A spring-driven arbor must push a loose gear wheel one way, yet turn freely past it when a child winds the toy. This part makes that one-way link. Levels are in mm along the arbor.

- Arbor: 2.5 square, corners rounded 0.3.
- The wheel lies from -5.1 to -3.6 and floats 0.1 each way. It has six spokes 1.6 wide, with open windows between radii 4.1 and 8.1.
- The part seats against a shoulder at -5.2. A collar, cut to suit, clamps it from the other side. The side plate is at -7.0.
- A neighbouring gear, from -4.8 to -3.8, reaches to 9.7 from the arbor's axis. This part must stop it sliding toward the plate.
- Stay within a radius of 10.7.
- Torque: 127 N mm running, 467 N mm when forced backwards fully wound.
- No hardening after forming. 30,000 a year.

One stamping does both jobs here: the disc is the guard for the neighbouring gear, and two tongues cut out of it are the click. Hard 301 strip, 0.4 mm thick, is springy as bought, so it needs no hardening.

Each tongue is 2.2 mm wide, rises from its root, turns a corner and points the way the arbor drives. That path gives it length to flex as it rides over a spoke. Its tip is joggled 0.8 mm toward the wheel. It stands at least 0.6 mm deep wherever the wheel floats, and its end is square to the spoke so that it can't slip out. The slope behind lifts it over the spokes on winding.

Two tongues half a turn apart share the load on opposite spokes. At 467 N mm each takes 39 N at a radius of 6 mm. The root is 8 mm away, which gives about 960 MPa edgewise. That is close to the strip's yield, so it is to be tested.

The 10.5 mm radius passes the neighbouring gear's tips by 0.8 mm and leaves a whole rim outside the slots.

The model, in CadQuery:

```python
"""Click disc. Keyed on the arbor; its two joggled tongues push the main wheel's spokes on the run and ride over them on the wind."""

from math import cos, radians, sin
import cadquery as cq


def polar(length, angle, start=(0, 0)):
    """The point that lies length away from start, at that angle."""
    return (start[0] + length * cos(radians(angle)), start[1] + length * sin(radians(angle)))


MAIN_LAYER = (-5.1, -3.6)
LEAD_IN = 0.2
SQUARE = 2.5
SQUARE_R = 0.3
WHEEL_PLAY = 0.1  # at each face of the main wheel
SPOKE_WIDTH = 1.6
CLICK_THICK, CLICK_BEND_R, CLICK_PLAY = 0.4, 1.6, 0.05
CLICK_FACE = MAIN_LAYER[0] - WHEEL_PLAY
SHROUD_R = 10.5  # reaches past the neighbouring gear's tips, so that the gear can't slide toward the plate
TONGUE_EDGES, TONGUE_SLOT, TONGUE_KNEE_R, TONGUE_ROOT = (4.9, 7.1), 0.8, 1.2, -2
TONGUE_END = SPOKE_WIDTH / 2 + CLICK_PLAY
TONGUE_RISE, TONGUE_ANGLE, TONGUE_LAND = 0.8, 30, 0.6  # the tip stands 0.6 or more deep in the wheel, square to the spoke
TONGUE_ARC_R = CLICK_BEND_R + CLICK_THICK / 2
TONGUE_RAMP = (TONGUE_RISE - 2 * TONGUE_ARC_R * (1 - cos(radians(TONGUE_ANGLE)))) / sin(radians(TONGUE_ANGLE))
TONGUE_BEND = TONGUE_END + TONGUE_LAND + 2 * TONGUE_ARC_R * sin(radians(TONGUE_ANGLE)) + TONGUE_RAMP * cos(radians(TONGUE_ANGLE))


def rounded_outline(corners):
    """A sketch through corners (x, y, radius)."""
    points = [(x, y) for x, y, _ in corners]
    outline = cq.Sketch().polygon(points + points[:1])
    for x, y, radius in corners:
        if radius:
            outline = outline.reset().vertices(cq.selectors.NearestToPointSelector((x, y, 0))).fillet(radius)
    return outline.reset()


def square_outline(fit=0.0):
    """The arbor's square, larger by fit across the flats."""
    return cq.Sketch().rect(SQUARE + fit, SQUARE + fit).vertices().fillet(SQUARE_R + fit / 2).reset()


TONGUE_FLAT = TONGUE_LAND + TONGUE_RAMP + 2 * TONGUE_ARC_R * radians(TONGUE_ANGLE)  # the joggled tip, unrolled


def tongue_slot(tongue_end):
    """The slot round a tongue that rises along +Y from its root, turns at a knee and points along -X, the way the arbor runs."""
    (inner, outer), slot = TONGUE_EDGES, TONGUE_SLOT
    knee, end, tip = (TONGUE_BEND, inner - TONGUE_KNEE_R), 0.4 * slot, TONGUE_BEND - TONGUE_FLAT - slot

    def corner(y):
        return (knee[0] + y - knee[1], y, y - knee[1])

    def root(y):
        return (corner(y)[0], TONGUE_ROOT, end)

    return [root(outer + slot), corner(outer + slot), (tip, outer + slot, end), (tip, inner - slot, end), corner(inner - slot), root(inner - slot),
            root(inner), corner(inner), (tongue_end, inner, 0), (tongue_end, outer, 0), corner(outer), root(outer)]


back, (inner, outer) = CLICK_FACE - CLICK_THICK, TONGUE_EDGES

# the joggled tip, drawn from the side: up round the first bend, along the ramp, level again round the second
inside, outside = CLICK_BEND_R, CLICK_BEND_R + CLICK_THICK
low = (TONGUE_BEND, back + outside)  # centre of the first bend
high = (TONGUE_END + TONGUE_LAND, back + TONGUE_RISE - inside)  # centre of the second bend
tip = (
    cq.Workplane("XZ", origin=(0, outer, 0))
    .moveTo(*polar(inside, 270, low))
    .threePointArc(polar(inside, 270 - TONGUE_ANGLE / 2, low), polar(inside, 270 - TONGUE_ANGLE, low))
    .lineTo(*polar(outside, 90 - TONGUE_ANGLE, high))
    .threePointArc(polar(outside, 90 - TONGUE_ANGLE / 2, high), polar(outside, 90, high))
    .lineTo(TONGUE_END, back + TONGUE_RISE + CLICK_THICK)
    .lineTo(TONGUE_END, back + TONGUE_RISE)
    .lineTo(*polar(inside, 90, high))
    .threePointArc(polar(inside, 90 - TONGUE_ANGLE / 2, high), polar(inside, 90 - TONGUE_ANGLE, high))
    .lineTo(*polar(outside, 270 - TONGUE_ANGLE, low))
    .threePointArc(polar(outside, 270 - TONGUE_ANGLE / 2, low), polar(outside, 270, low))
    .close()
    .extrude(outer - inner)
)

plane = cq.Workplane("XY", origin=(0, 0, back))
slot = plane.placeSketch(rounded_outline(tongue_slot(TONGUE_BEND - LEAD_IN))).extrude(CLICK_THICK)
window = (
    plane.moveTo(TONGUE_BEND - TONGUE_FLAT, inner)
    .rect(TONGUE_FLAT, outer - inner, centered=False)
    .extrude(CLICK_THICK)
)

disc = plane.circle(SHROUD_R).extrude(CLICK_THICK)
disc = disc.cut(plane.placeSketch(square_outline(CLICK_PLAY)).extrude(CLICK_THICK))
for angle in (0, 180):
    disc = disc.cut(slot.rotate((0, 0, 0), (0, 0, 1), angle))
    disc = disc.cut(window.rotate((0, 0, 0), (0, 0, 1), angle))
for angle in (0, 180):
    disc = disc.union(tip.rotate((0, 0, 0), (0, 0, 1), angle))

result = disc
```
